- The piston gathers the force of three nested compression springs and passes it to a rod that pulls on a robot's arm.
- Datum: the rod's shoulder, 39.9 mm across. Behind it come 4 mm of relief, then 51 mm of M33 x 2 thread, which must also take a 16.5 mm lock nut.
- Springs, inside/outside diameter: 204/250, 160/196 and 124/152 mm. Their ends lie 24, 16 and 8 mm behind the datum.
- They push with 14, 8.8 and 5.3 kN at full stroke, 28 kN together.
- It moves in an unmachined bore of 258 mm and must never touch it. The rod's guide lets it stray 0.2 mm.
- Greased, closed space. 4,000 a year.

Three springs that end 8 mm apart ask for a stepped disc. I cast it in ductile iron, close to its steps, and turn it all over; cutting it from a solid bar of 252 mm would waste more metal.

The rim is 252 mm across, which leaves 3 mm all round to the rough bore, far more than the 0.2 mm it can stray. Spigots of 200, 156 and 120 mm centre the springs with 2 mm to spare on each side.

The rim is 12 mm thick. The outer spring's 14 kN act 13.5 mm outside the first spigot: 14,000 × 13.5 / (π × 200) = 300 N mm per millimetre, or 12.5 MPa. Each step inward adds 8 mm, so the middle is 36 mm thick. The rod's thread holds in 32 mm of that, nearly its own diameter. The nut fits behind with 2.5 mm of thread left over.

CAD program (FreeCAD, mm):

```python
"""Piston. z = 0 is the axis of the pin that joins the rod to the arm; the datum, the rod's shoulder, lies at z = -540, and behind it is toward -z."""

import FreeCAD as App
import Part
from FreeCAD import Vector

CHAMFER = 0.5
CAN_BORE_R = 129
ROD_THREAD = 33
PISTON_Z, PISTON_T, SPRING_STEP = -564, 12, 8
SPRINGS = {"Outer spring": {"wire": 23, "outer": 250},
           "Middle spring": {"wire": 18, "outer": 196},
           "Inner spring": {"wire": 14, "outer": 152}}
SPRING_SEATS = [(s["outer"] - 2 * s["wire"] - 4, k * SPRING_STEP, (k + 1) * SPRING_STEP) for k, s in enumerate(SPRINGS.values())]  # the spigots that centre them
PISTON_TOP = PISTON_Z + 3 * SPRING_STEP
PISTON_GAP = 3

# The corners (r, z); the ends and the free shoulders are chamfered
piston_r = CAN_BORE_R - PISTON_GAP
profile = [
    (ROD_THREAD / 2, PISTON_Z - PISTON_T),
    (piston_r - CHAMFER, PISTON_Z - PISTON_T),
    (piston_r, PISTON_Z - PISTON_T + CHAMFER),
    (piston_r, PISTON_Z - CHAMFER),
    (piston_r - CHAMFER, PISTON_Z),
]
for d, z0, z1 in SPRING_SEATS:
    profile += [
        (d / 2, PISTON_Z + z0),
        (d / 2, PISTON_Z + z1 - CHAMFER),
        (d / 2 - CHAMFER, PISTON_Z + z1),
    ]
profile.append((ROD_THREAD / 2, PISTON_TOP))  # the rod's thread goes right through, at the major diameter

points = [Vector(r, 0, z) for r, z in profile]
face = Part.Face(Part.makePolygon(points + points[:1]))

result = face.revolve(Vector(0, 0, 0), Vector(0, 0, 1), 360)
Part.show(result)
```
